A small quadcopter stands on four hollow plastic feet, and each needs a soft end that spares tables and does not slide. Heights are in mm above the floor.

- The foot ends at 3.4 in a round collar with a 6.2 bore, which is 0.8 deep.
- Above the collar, from 4.2 to 5.7, is a boss with a 3.2 hole on the same axis. The space above the boss is open, up to a lamp board at 8.4.
- A hand may push up on one foot with 15 N, and landings drag it sideways.
- It is fitted from below by hand, without glue, and must not pull off in use.
- 400,000 a year, at very low cost.

Soft, grippy and cheap in this number means a moulded thermoplastic elastomer. It also stretches enough to be its own fastener.

The end is a solid dome of 3.7 mm radius, so the craft can land tilted and still touch on rubber. Above it a neck of 6.1 mm fills the collar, which takes the sideways drag and keeps it off the thin stem. An upward push goes through the dome's shoulder and the top of the neck into the foot. That is about 32 mm², so 15 N makes less than 0.5 MPa.

A stem of 3.24 mm passes the boss and ends in a barb that stands out 0.6 mm all round. It squeezes through the 3.2 mm hole and opens above. The stem's end is tapered to start it, and at 7.1 mm it stays clear of the lamp board.

The mould parts through the axis, so the barb is no undercut.

The model, in CadQuery:

```python
"""Foot tip."""

import math
import cadquery as cq

DRUM_Z = (13.5, 39.7)
CONE = ((10.9, DRUM_Z[0]), (10.85, 12), (10.4, 10.9), (3.9, 4.2))
TIP_R = 3.7
TIP_COLLAR = 0.8
TIP_NECK_R, TIP_STEM, TIP_BOSS, TIP_BARB = 3.05, 3.2, 1.5, 0.6


def make_foot_tip():
    """A solid bumper: its neck sits in the cone's collar, and its barbed stem is pushed through the boss."""
    seat = CONE[-1][1]
    stem, shoulder, barb = TIP_STEM / 2 + 0.02, seat - TIP_COLLAR, seat + TIP_BOSS
    rim = (math.sqrt(TIP_R ** 2 - (TIP_R - shoulder) ** 2), shoulder)
    half = math.acos((TIP_R - shoulder) / TIP_R) / 2
    return (
        cq.Workplane("XZ")
        .moveTo(0, 0)
        .threePointArc((TIP_R * math.sin(half), TIP_R * (1 - math.cos(half))), rim)
        .polyline([(TIP_NECK_R, shoulder), (TIP_NECK_R, seat), (stem, seat), (stem, barb),
                   (stem + TIP_BARB, barb), (stem + TIP_BARB, barb + 0.3), (stem - 0.4, barb + 1.4), (0, barb + 1.4)],
                  includeCurrent=True)
        .close()
        .revolve(360, (0, 0, 0), (0, 1, 0))
    )


result = make_foot_tip()
```
